- Carries a drone's battery under its tail and lets it slide to balance different cameras.
- Datum: body centre line, y aft, mm.
- The battery is 50 wide, 160 long and 45 high, and weighs 750 g. Its middle may lie anywhere from y 255 to 335.
- Two 20 mm straps go round plate and battery together. Hook strips between them stop sliding.
- Four M3 screws come down from clamps above at (±45, 187) and (±45, 252), with about 9 mm of thread standing below the clamps for plate and lock nut.
- The battery is changed after every flight, outdoors.
- 500 a year.

The straps decide the width. If the plate were wider than the battery they would stand off its sides, so the spine is 50 mm wide, the same as the pack. It runs from y 187 to 355, which leaves 100 mm under the battery even at its rearmost place. Only at the four screws does it widen, with two cross ears 104 mm wide.

With the battery at y 335, the narrow spine behind the rear ear carries 7.4 × 76 = 560 N mm. At 2 mm thick that is 17 MPa, comfortable for phenolic laminate, and it leaves thread for the lock nuts. The plate is flat with four 3.4 mm holes, so it is drilled and routed. Corners are rounded to 4 mm in plan, which suits the router but does not spare the straps. These bend over the spine's long edges, which would chafe them with every change of battery if they were left square. So the whole outline is rounded by 0.5 mm on both faces, with a rounding cutter run once round each. That leaves 1 mm of the 2 mm edge flat.

The model, in CadQuery:

```python
"""Pack plate. It hangs on the four screws of the clamps above. Its spine is as wide as the pack, so that the straps go round both wherever the pack lies"""

import cadquery as cq

SIDES = (-1, 1)
M3_CLEAR = 3.4
PLATE_T = 2
RAIL_X = 57
RAIL_CLAMP_SCREW = 12
TRAY_CLAMPS_Y = (187, 252)
PACK_W = 50
PACK_PLATE_END = 355
PACK_PLATE_EAR = 7
PACK_PLATE_ROUND = 0.5  # spares the straps, which bend over the long edges


def paired(spots):
    return [(s * x, y) for s in SIDES for x, y in spots]


TRAY_SCREWS = paired([(RAIL_X - RAIL_CLAMP_SCREW, y) for y in TRAY_CLAMPS_Y])

spine = cq.Workplane("XY", origin=(0, TRAY_CLAMPS_Y[0], 0)).box(
    PACK_W, PACK_PLATE_END - TRAY_CLAMPS_Y[0], PLATE_T, centered=(True, False, False)
)
ears = (
    cq.Workplane("XY")
    .pushPoints([(0, y) for y in TRAY_CLAMPS_Y])
    .rect(2 * (RAIL_X - RAIL_CLAMP_SCREW + PACK_PLATE_EAR), 2 * PACK_PLATE_EAR)
    .extrude(PLATE_T)
)

plate = (
    spine.union(ears)
    .edges("|Z")
    .fillet(4)
    .faces("|Z")
    .edges()
    .fillet(PACK_PLATE_ROUND)  # both faces, not the holes
    .faces(">Z")
    .workplane(origin=(0, 0, 0))
    .pushPoints(TRAY_SCREWS)
    .hole(M3_CLEAR)
)

result = plate
```
